Heater current of up to 8 A has to pass from a fixed 1.6 mm molybdenum pin to a lead of two twisted 0.8 mm tantalum strands, in a joint that a technician can undo by hand whenever the heater comes out. The pin reaches 7.5 mm beyond the face of a ceramic guide, and the connector must stay 0.5 mm off that face; the lead arrives from the opposite direction on the same axis. A second connector stands beside it, 8.4 mm between axes, at up to 40 V difference, and needs at least 1 mm of clearance. The joint works at 1e-10 mbar, is baked at 250 °C and may trap no gas. Each cell has two, which makes 120 a year.

The joint must carry 8 A, release by hand and hold no trapped gas. I turn a plain barrel from beryllium copper, which conducts well and is strong enough for small threads, and plate it with gold so that the contact faces don't oxidise.

- **Bore:** 1.7 mm straight through. It takes the 1.6 mm pin from one end and the two strands, 1.6 mm side by side, from the other. With both ends open, gas leaves past the pin and strands.
- **Screws:** two M1.6 holes, 3 mm from each end, so pin and lead are clamped separately. They are tapped through one wall only, and each screw presses its conductor against the opposite wall.
- **Diameter:** 5 mm leaves 1.65 mm of wall, or 1.65 / 0.35 = 4.7 turns of thread. The neighbouring barrel is 3.4 mm away.
- **Length:** 14 mm. The pin fills the first 7 mm and leaves the other half for the lead.

CAD program (FreeCAD, mm):

```python
"""Power barrel."""

import FreeCAD as App
import Part
from FreeCAD import Vector

BREAK = 0.3
BARREL_BORE = 1.7
BARREL_SCREW = 1.6
POWER_BARREL = (5, 14, 8)


def make_barrel(d, length, pitch):
    barrel = Part.makeCylinder(d / 2, length)
    rims = [e for e in barrel.Edges if isinstance(e.Curve, Part.Circle)]
    barrel = barrel.makeChamfer(BREAK, rims)
    barrel = barrel.cut(Part.makeCylinder(BARREL_BORE / 2, length))
    for z in (length / 2 - pitch / 2, length / 2 + pitch / 2):
        screw = Part.makeCylinder(BARREL_SCREW / 2, d, Vector(0, 0, z), Vector(1, 0, 0))
        barrel = barrel.cut(screw)
    return barrel


result = make_barrel(*POWER_BARREL)
Part.show(result)
```
